Each swinging wheel crank on a tracked robot is stopped by a rubber ring. This part holds one ring out from the side frame.

- Side frame: S355 plate, 12 mm thick, with a 24.3 mm hole. Its back lies flat against the hull, so nothing may stand out there.
- Ring: bought polyurethane, bore 20, outside 36, 18 long. It must sit 37 to 55 mm out from the frame's outer face, and be replaceable without tools for small fasteners.
- Load: the crank's stop arm strikes the ring's side between 43 and 55 mm out, with up to 3 kN, from either side.
- Mud, water and grit.
- 480 a year.

The post is a short cantilever struck near its tip. I turn it in one piece from S355, to be welded into the frame.

The load acts 49 mm out. At the frame a 32 mm body bears 3,000 × 49 / 3,217 = 46 MPa. Where it steps down to 20 mm for the ring, the lever is only 12 mm: 3,000 × 12 / 785 = 46 MPa again. So neither section is wasted. The step at 37 mm is also the ring's seat.

The ring is held by a 23 mm lip, 2 mm long, beyond its outer face. Its edge is chamfered, so the ring is pushed on and stretches over it, and can be levered off again. No screw has to survive in the mud.

A 24 mm spigot centres the post in the frame's hole. It is 10 long in a 12 mm plate, so it stays clear of the hull.

The part in CadQuery (millimetres):

```python
"""Buffer post."""

import cadquery as cq

HULL_W = 640
STOP_ARM_X = 375
STOP_ARM_T = 12
BUFFER = (20, 36, 18)
BUFFER_X = STOP_ARM_X + STOP_ARM_T - BUFFER[2]
FRAME_T = 12
FRAME_X = HULL_W / 2 + FRAME_T

r, collar = BUFFER[0] / 2, BUFFER_X - FRAME_X
lip = collar + BUFFER[2]

# The half section (r, z), chamfers included
post = (
    cq.Workplane("XZ")
    .polyline([
        (0, -10),
        (12 - 1, -10), (12, -10 + 1),
        (12, 0),
        (16, 0),
        (16, collar - 0.5), (16 - 0.5, collar),
        (r, collar),
        (r, lip),
        (r + 1.5, lip),
        (r + 1.5, lip + 2 - 1.5), (r, lip + 2),
        (0, lip + 2),
    ])
    .close()
    .revolve(360, (0, 0, 0), (0, 1, 0))
)

result = post
```
